A robot's suction head has a beam hung under a flat plate, one of these pieces on each side of it. Datum: middle of the plate's underside, x along the beam, z down, mm.
- Plate: 124 long, 9.5 thick. M5 × 20 screws come down through it at x = ±42, 44.8 to either side of the beam's middle.
- Beam: 40 high, 80 wide, tilted 7 degrees, lower toward −x. M8 screws enter its side at x = 42, z = 68 and x = −37, z = 78.
- Piece and beam lie flat against each other.
- Load on each: 270 N sideways, square to the beam, and up to 1 kN up or down, as the sack hangs lower than the beam.
- The plate's underside must stay clear between the two pieces for another screw's head.
- Two to a head, 2,000 a year.

A flat plate on edge is enough, as the beam's side and the screws in the plate line up. It is laser-cut from 9.53 mm 6061-T6. That thickness leaves 2.3 mm on each side of the M5 threads in its upper edge, and about 10 mm of each screw is engaged.

Sideways force is what bends it: 270 N × 78 mm = 21 N m on a root 117 wide, with a section modulus of 117 × 9.53² / 6 = 1,770 mm³. That is 12 N/mm². The root is only screwed on, and tilts about its edge, 4.8 mm from the screws: 21 N m / 4.8 mm, with the pull of 1 kN, makes 5.4 kN, or 2.7 kN on each M5. Tightened to 5.5 N m, each is drawn to about 6.5 kN, so they hold.

The lower edge slopes with the beam, 83 deep at one end and 97 at the other, and keeps about 12 mm of metal under the M8 holes. The tilt is thus in the position of two holes, and the beam needs no wedge. The M8 holes go right through and the threads lie in mid-thickness, so the same piece, facing the same way, fits both sides.

The model, in build123d:

```python
"""Hanger, lying flat: x is the brief's, y points up from the plate's underside, and z goes through the thickness."""

import math
from dataclasses import dataclass, replace
from build123d import *

PITCH = {3: 0.5, 4: 0.7, 5: 0.8, 6: 1, 8: 1.25, 10: 1.5, 12: 1.75, 16: 2, 20: 2.5, 24: 3}
TAP_DRILL = {3: 2.5, 4: 3.3, 5: 4.2, 6: 5, 8: 6.8, 10: 8.5, 12: 10.2, 16: 14, 20: 17.5, 24: 21}
CLEAR_DRILL = {3: 3.4, 4: 4.5, 5: 5.5, 6: 6.6, 8: 9, 10: 11, 12: 13.5, 16: 17.5, 24: 25}
WAYS = {"+X": ((1, 0, 0), (0, 1, 0)), "-X": ((-1, 0, 0), (0, -1, 0)), "+Y": ((0, 1, 0), (-1, 0, 0)),
        "-Y": ((0, -1, 0), (1, 0, 0)), "+Z": ((0, 0, 1), (1, 0, 0)), "-Z": ((0, 0, -1), (1, 0, 0))}
CUT = Mode.SUBTRACT


def facing(way, x=0, y=0, z=0):
    """A place at x, y, z whose own z looks that way."""
    return Location(Plane((x, y, z), z_dir=WAYS[way][0], x_dir=WAYS[way][1]))


def corners(x, y):
    return [(x, y), (-x, y), (-x, -y), (x, -y)]


@dataclass(frozen=True)
class Drilled:
    """A hole into the face at that place; tap is the size of its thread, fine its pitch if that isn't coarse."""
    at: Location
    d: float
    depth: float
    tap: float = 0
    tap_depth: float = 0
    reamed: bool = False
    through: bool = False
    fine: float = 0
    sink: float = 0

    @property
    def mouth(self):
        """The countersink's diameter."""
        return (self.tap or self.d) + 0.6 if self.tap or self.reamed else self.sink


def tapped(at, size, engaged, fine=0):
    pitch = fine or PITCH[size]
    return Drilled(at, size - fine if fine else TAP_DRILL[size], math.ceil(engaged + 4.5 * pitch), size, engaged + 2 * pitch, fine=fine)


@dataclass(frozen=True)
class Screws:
    """Screws whose heads bear on seat; their thread takes hold grip below it."""
    size: int
    length: int
    grip: float
    seat: Location
    points: list

    def places(self, frame=Location(), down=0):
        return [frame * self.seat * Pos(x, y, -down) for x, y in self.points]

    def on(self, frame):
        return replace(self, seat=frame * self.seat)

    def clear(self, stock=0):
        return [Drilled(at, CLEAR_DRILL[self.size], self.grip + stock + 1, through=True) for at in self.places()]

    def pilots(self, top, stock=0):
        """The same holes from the top face, before they are counterbored."""
        rise = top - self.seat.position.Z
        return [replace(hole, at=hole.at * Pos(0, 0, rise), depth=hole.depth + rise) for hole in self.clear(stock)]

    def tapped(self, through=0):
        return [tapped(at, self.size, through or self.length - self.grip) for at in self.places(down=self.grip)]


SHEET = 9.53
CELL = 40
HANGER = [(-62, 0), (-62, -97), (55, -83), (55, 0)]
HANGER_SCREWS = Screws(5, 20, SHEET, Location(), corners(42, CELL + SHEET / 2))
BEAM_AT = Pos(62, 0, -75) * Rot(Y=-7)  # the middle of the beam's end, from the head plate's top
BEAM_SCREWS = [Screws(8, 20, SHEET, facing(way, -60, side * (CELL + SHEET)), [(-40, 0), (40, 0)]) for way, side in (("-Y", -1), ("+Y", 1))]


class Slab(BasePartObject):
    """A polygon with rounded corners, extruded between two heights; with draft it narrows from the first."""

    def __init__(self, outline, z0, z1, radius=0, draft=0, mode=Mode.ADD):
        section = Face(Wire.make_polygon([(x, y, z0) for x, y in outline]))
        if radius:
            section = section.fillet_2d(radius, section.vertices())
        super().__init__(Solid.extrude_taper(section, (0, 0, z1 - z0), draft) if draft else Solid.extrude(section, (0, 0, z1 - z0)), mode=mode)


def drill(holes):
    """Cuts the holes from the part that is being built, with their points and countersinks."""
    bits = []
    for hole in holes:
        wide, point = (hole.tap or hole.d) / 2, 0 if hole.through else hole.d / 2 / math.tan(math.radians(59))
        outline = [(0, 0), (hole.mouth / 2, 0), (wide, wide - hole.mouth / 2)] if hole.mouth else [(0, 0), (wide, 0)]
        if hole.tap:
            outline += [(wide, -hole.tap_depth), (hole.d / 2, -hole.tap_depth)]
        outline += [(hole.d / 2, -hole.depth), (0, -hole.depth - point)]
        bits.append(hole.at * Solid.revolve(Face(Wire.make_polygon([(r, 0, z) for r, z in outline])), 360, Axis.Z))
    add(bits, mode=CUT)


HANGER_ATS = [facing("-Y", 0, y, -SHEET) for y in (-CELL, CELL + SHEET)]
HANGER_HOLES = [hole for hole in HANGER_SCREWS.on(HANGER_ATS[0].inverse()).tapped() if hole.at.position.Z > 0]

with BuildPart() as part:
    Slab(HANGER, 0, SHEET, 3)
    drill(BEAM_SCREWS[0].on(HANGER_ATS[0].inverse() * BEAM_AT).clear() + HANGER_HOLES)

result = part.part
```
